This cover closes a fibre-optic transceiver from below, guards the board's contact edge at the nose, carries heat and completes the shield. From the nose tip and underside, the plug is 18.35 mm wide with side latch shoulders at 33.8; the housing offers two hooks with 45° ramps (from 11.8 back, 0.8 up to 10.5, 2.1), a seam at 2.8 that steps down to 2.0 from 53.5 and to 1.35 from 58.7, and M2 tapped holes at 56, 6.9 each side; the board's underside is at 2.25, with a 12 × 10 mm heat pad centred at 30.5 that needs a 0.8 mm gap, and a 27.6 × 15.6 × 0.1 mm label must lie below the surface at 32.2. It shares a 90 N cable pull through a 6.35 mm hexagon flange at 66.1 to 67.3, axis 4.25 up, and stops two slider lugs, backed by 1.6 mm springs 7.1 off centre, at 61.7 under 30 N. The slider's 0.46 mm arms lie flush in both sides from 1.45 up, dip 0.8 inwards at the shoulders and are out again by 42; a pull slides them 2 mm back, and cams at their tips lift the cage's flaps. Behind the hexagon, a 5 mm shield gasket is squeezed to 4.6 at 67.3 to 68.6, and the cable's 6 mm boot has a 7.2 mm flange at 70.5 to 71.9, with flats 6.4 apart above and below; 100,000 a year.

Heat and shielding call for metal, and the yearly number for casting: zinc, nickel plated. I keep every recess open towards the seam or the underside, so a plain two-part die makes it without slides.

Blunt wedges at the front ride up the hooks' ramps when the cover is pushed forward. The screw holes are 2.3 mm, so the cover finds its own place on the hooks before the M2 screws clamp it. Counterbores 0.7 mm deep take thin heads.

A tongue 13.6 mm wide and 0.7 thick reaches under the board's contacts, to 2 mm from the nose tip. Inside, a 13 × 11 mm pedestal rises to 1.45 mm, which leaves the pad its 0.8. Upright tongues 0.7 mm thick overlap the side seams against leakage.

At the rear, a saddle rises to the cable's axis with half of the hexagon seat. Two ribs, 5 mm long, guide the return springs, and their front ends are the slider's stops.

The model, in FreeCAD:

```python
"""Lower shell."""

import math

import FreeCAD as App
import Part
from FreeCAD import Vector

WIDTH, HEIGHT = 18.35, 8.5
HALF = WIDTH / 2
STOP_X = 4.2
LATCH_X = STOP_X + 29.6
CARD_Z = 2.25
CARD_W = 16.4
LENGTH, SEAM_Z, PLAY, EDGE_R = 73, 2.8, 0.1, 0.2
NOSE_X = 8
HUMP_X = 61.7
HUMP_Z = 10.9
KEEL_FOOT, KEEL_X, KEEL_Z = 59.3, 61.3, -1.4
TONGUE_X, TONGUE_W, TONGUE_T = 2, 13.6, 0.7
HOOK_X, HOOK_Z, HOOK_RAMP, HOOK_Y = 10.5, 2.1, 1.3, CARD_W / 2 + PLAY
SCREW_X = 56
SCREW_Y = 6.9
COUNTERBORE_D = 3.6
HEAD_H = 0.6
FLOAT = 0.2  # the cover's lengthwise room: it is pushed home on the hooks, then screwed
SHOULDER_BREAK = (0.35, 0.2)
CORE_DRAFT = 2.5
WALL = 0.9
ROOM_W = 14
ROOM_R = 0.8
FLOOR_R = 0.4
ROOM_END = 50.5
CHANNEL_W = 7.2
COVER_ROOM_W = 10
BOSS_L, BOSS_Z = 5, 2.0  # the seam steps down to the screw bosses, and again to the spring pockets
BOSS_X, BOSS_END = SCREW_X - BOSS_L / 2, SCREW_X + BOSS_L / 2
LAPS, LAP_Y, LAP_T, LAP_H = [(20, 30.5), (44, 52)], 7.1, 0.7, 0.8  # tongues that close the side seams
SEAT_Z = CARD_Z - PLAY  # room for a thick board, which the thermal pad lifts against the upper shell
RELIEF = 0.3  # between the shells and any copper on the board
CLEAR_D = 2.3
HEAD_Z = HEAD_H + PLAY
SADDLE_X, SADDLE_W = 65, 8.8
LABEL_X = 32.2
LABEL_L = 27.6
LABEL_W = 15.6
LABEL_RECESS = 0.15
STRIP = 0.46
STROKE = 2
ARM_Y, ARM_Z0, ARM_Z1 = HALF - STRIP / 2, 1.45, 7.45
RECESS_Y = ARM_Y - STRIP / 2 - PLAY
BRIDGE_X = 65.4
HUMP_END = BRIDGE_X - 0.03  # the slider's forward stop, with room for the plating
LEDGE_Z = ARM_Z0 - PLAY
DIP_X = 42
DIP = 0.8
CAM_X = 31.6
CAM_Z1 = 5.8
LUG_X = 59.5
SPRING_D = 1.6
SPRING_X = LUG_X + STRIP / 2
SPRING_Y = 7.1
POCKET_R = SPRING_D / 2 + PLAY
STOP_L = 5
STOP_BREAK = 0.3
CABLE_D, CABLE_Z = 3, HEIGHT / 2
BOOT_D = 6
BOOT_X, BOOT_FLANGE_D, BOOT_FLANGE_L, BOOT_FLATS = 70.5, 7.2, 1.4, 6.4
ANCHOR_X = 66.1
ANCHOR_HEX = 6.35
ANCHOR_FLANGE_L = 1.2
GASKET_SEAT_D = 4.6
CARD_END, CARD_STEP_X, CARD_REAR_W, ROUTER_R = 52, 17, 13.8, 0.5
PAD = (12, 10, 1)
PAD_X = 30.5
PAD_GAP = 0.8
PEDESTAL_Z = CARD_Z - PAD_GAP


def span(x0, x1, y0, y1):
    """Corners of a rectangle, anticlockwise."""
    (x0, x1), (y0, y1) = sorted((x0, x1)), sorted((y0, y1))
    return [(x0, y0), (x1, y0), (x1, y1), (x0, y1)]


def extrusion(points, direction):
    """A solid swept from the closed polygon on the points."""
    return Part.Face(Part.makePolygon([*points, points[0]])).extrude(direction)


def prism(outline, z0, z1):
    """An upright block on the outline, from z0 to z1."""
    return extrusion([Vector(x, y, z0) for x, y in outline], Vector(0, 0, z1 - z0))


def profile(outline, y0, y1):
    """A block with the outline as its side view, from y0 to y1."""
    return extrusion([Vector(x, y0, z) for x, z in outline], Vector(0, y1 - y0, 0))


def both_sides(shape):
    """The shape and its mirror image across the middle."""
    return shape.fuse(shape.mirror(Vector(0, 0, 0), Vector(0, 1, 0)))


def round_wire(centres, z, radius):
    """A rectangle with round corners about the centres."""
    arcs = []
    for (x, y), start in zip(centres, (180, 270, 0, 90)):
        arcs.append(Part.makeCircle(radius, Vector(x, y, z), Vector(0, 0, 1), start, start + 90))
    edges = []
    for arc, following in zip(arcs, arcs[1:] + arcs[:1]):
        edges += [arc, Part.makeLine(arc.Vertexes[-1].Point, following.Vertexes[0].Point)]
    return Part.Wire(edges)


def pocket(outline, z0, z1, radius=ROOM_R):
    """A drafted core with round corners, open at z0."""
    (x0, y0), _, (x1, y1), _ = outline
    centres = span(x0 + radius, x1 - radius, y0 + radius, y1 - radius)
    floor_radius = radius - (z0 - z1) * math.tan(math.radians(CORE_DRAFT))
    core = Part.makeLoft([round_wire(centres, z0, radius), round_wire(centres, z1, floor_radius)], True, True)
    return core.makeFillet(FLOOR_R, [e for e in core.Edges if abs(e.CenterOfMass.z - z1) < 1e-4])


def laps(play, end_play):
    """The cover's tongues, or with play their grooves in the upper shell."""
    tongues = [
        prism(span(x0 - end_play, x1 + end_play, LAP_Y - play, LAP_Y + LAP_T + play), SEAM_Z, SEAM_Z + LAP_H + play)
        for x0, x1 in LAPS
    ]
    return both_sides(Part.makeCompound(tongues))


def slider_room():
    """What both shells leave free at their sides: arm recesses, latch dips and cam slots.

    The cams ride on the floor, and lift the cage's flaps on to the broken edges of the shoulders.
    """
    z0, z1, floor = LEDGE_Z, ARM_Z1 + PLAY, RECESS_Y + PLAY - DIP
    arm = [
        (LATCH_X, floor),
        (LATCH_X + STROKE + 1, floor),
        (DIP_X + STROKE + 1, RECESS_Y),
        (LENGTH + 1, RECESS_Y),
        (LENGTH + 1, HALF),
        (LATCH_X - SHOULDER_BREAK[0], HALF),
        (LATCH_X, HALF - SHOULDER_BREAK[1]),
    ]
    return both_sides(
        prism(arm, z0, z1)
        .fuse(prism(span(CAM_X - PLAY, LATCH_X, floor, HALF), SEAM_Z, CAM_Z1 + PLAY))
        .fuse(prism(span(HUMP_END, LENGTH + 1, RECESS_Y, HALF), z1, HUMP_Z))
    )


def cable_seat():
    """Fibre passage, and the seats of gasket, boot flange and boot; the anchor's hexagon keeps the cable from twisting the fibres."""
    steps = [(SADDLE_X - 1, CABLE_D), (ANCHOR_X, GASKET_SEAT_D), (BOOT_X, BOOT_FLANGE_D + PLAY), (BOOT_X + BOOT_FLANGE_L, BOOT_D), (LENGTH + 1, 0)]
    bores = [
        Part.makeCylinder(d / 2, x1 - x0, Vector(x0, 0, CABLE_Z), Vector(1, 0, 0))
        for (x0, d), (x1, _) in zip(steps, steps[1:])
    ]
    seat = bores[0].multiFuse(bores[1:])
    flats_h = BOOT_FLATS + PLAY
    flats = Part.makeBox(LENGTH, WIDTH, flats_h, Vector(LENGTH / 2, -HALF, CABLE_Z - flats_h / 2))
    corner_r = (ANCHOR_HEX / 2 + PLAY) / math.cos(math.radians(30))
    corners = [
        Vector(
            ANCHOR_X - FLOAT,
            corner_r * math.cos(math.radians(a)),
            CABLE_Z + corner_r * math.sin(math.radians(a)),
        )
        for a in range(30, 390, 60)
    ]
    hexagon = extrusion(corners, Vector(FLOAT + ANCHOR_FLANGE_L, 0, 0))
    return seat.common(flats).fuse(hexagon)


def hook_line(relief):
    """The joint at the nose, from the underside to the seam; only its ramp bears."""
    back, tip = HOOK_X + HOOK_RAMP + relief, HOOK_X + relief
    return [(back, 0), (back, HOOK_Z - HOOK_RAMP - relief), (tip, HOOK_Z - relief), (tip, SEAM_Z)]


step, stop = BOSS_X - FLOAT, SPRING_X + STROKE
cover = profile(
    [
        (NOSE_X, 0), (KEEL_FOOT, 0), (KEEL_X, KEEL_Z), (LENGTH - PLAY, KEEL_Z), (LENGTH, LEDGE_Z), (BOSS_END, LEDGE_Z),
        (BOSS_END, BOSS_Z), (step, BOSS_Z), (step, SEAM_Z), (NOSE_X, SEAM_Z),
    ],
    -HALF,
    HALF,
)
lower_edges = [
    e for e in cover.Edges
    if abs(e.CenterOfMass.y) > HALF - PLAY and e.CenterOfMass.z < PLAY and e.CenterOfMass.x < LENGTH - 1
]
cover = cover.makeFillet(EDGE_R, lower_edges)

# The skirts end in blunt wedges that lie on the upper shell's hooks
cover = cover.cut(both_sides(profile([(NOSE_X, 0), *hook_line(FLOAT), (NOSE_X, SEAM_Z)], HOOK_Y - PLAY, HALF)))

# Tongue that guards the card
tongue = prism(span(TONGUE_X, NOSE_X, -TONGUE_W / 2, TONGUE_W / 2), 0, TONGUE_T)
tip_edges = [
    e for e in tongue.Edges
    if abs(e.CenterOfMass.x - TONGUE_X) < 1e-4 and abs(e.CenterOfMass.z - TONGUE_T / 2) < 1e-4
]
cover = cover.fuse(tongue.makeFillet(0.4, tip_edges))
label_l, label_w = LABEL_L + 4 * PLAY, LABEL_W + 4 * PLAY
cover = cover.cut(Part.makeBox(label_l, label_w, LABEL_RECESS, Vector(LABEL_X - label_l / 2, -label_w / 2, 0)))

# Rooms, board seat, laps, heat pedestal and cable saddle
cover = (
    cover
    .cut(pocket(span(NOSE_X + WALL + PLAY, ROOM_END, -ROOM_W / 2, ROOM_W / 2), SEAM_Z, WALL))
    .cut(pocket(span(ROOM_END - 2, HUMP_X + 2, -CHANNEL_W / 2, CHANNEL_W / 2), SEAM_Z, WALL))
    .cut(pocket(span(KEEL_X, SADDLE_X, -COVER_ROOM_W / 2, COVER_ROOM_W / 2), LEDGE_Z, KEEL_Z + 1.5))
)
for end, width, z in ((HOOK_X + FLOAT, CARD_W, CARD_Z - RELIEF), (CARD_STEP_X + ROUTER_R + FLOAT, CARD_W, SEAT_Z), (CARD_END + FLOAT, CARD_REAR_W, SEAT_Z)):
    cover = cover.cut(prism(span(NOSE_X, end, -width / 2 - PLAY, width / 2 + PLAY), z, SEAM_Z))
pedestal_l, pedestal_w = PAD[0] + 1, PAD[1] + 1
pedestal = Part.makeBox(
    pedestal_l, pedestal_w, PEDESTAL_Z - WALL, Vector(PAD_X - pedestal_l / 2, -pedestal_w / 2, WALL)
)
saddle = prism(span(SADDLE_X, LENGTH - PLAY, PLAY - SADDLE_W / 2, SADDLE_W / 2 - PLAY), LEDGE_Z, CABLE_Z)
cover = cover.fuse(laps(0, 0)).fuse(pedestal).fuse(saddle).cut(cable_seat())

# Ribs that guide the springs, with a lead-in, and whose ends stop the slider's lugs
rib_outline = [
    (stop, SPRING_Y + POCKET_R),
    (stop + STOP_L, SPRING_Y + POCKET_R),
    (stop + STOP_L, RECESS_Y),
    (stop + STOP_BREAK, RECESS_Y),
    (stop, RECESS_Y - STOP_BREAK),
]
rib = prism(rib_outline, LEDGE_Z, LEDGE_Z + SPRING_D)
top_inner_edge = min(rib.Edges, key=lambda e: e.CenterOfMass.y - e.CenterOfMass.z)
ribs = both_sides(rib.makeChamfer(STOP_BREAK - PLAY, [top_inner_edge]))
cover = cover.fuse(ribs).cut(slider_room())

# Screw holes, bored from the underside
for s in (1, -1):
    screw = Vector(SCREW_X, s * SCREW_Y, 0)
    cover = cover.cut(Part.makeCylinder(CLEAR_D / 2, SEAM_Z, screw))
    cover = cover.cut(Part.makeCylinder(COUNTERBORE_D / 2, HEAD_Z, screw))

result = cover.removeSplitter()
Part.show(result)
```
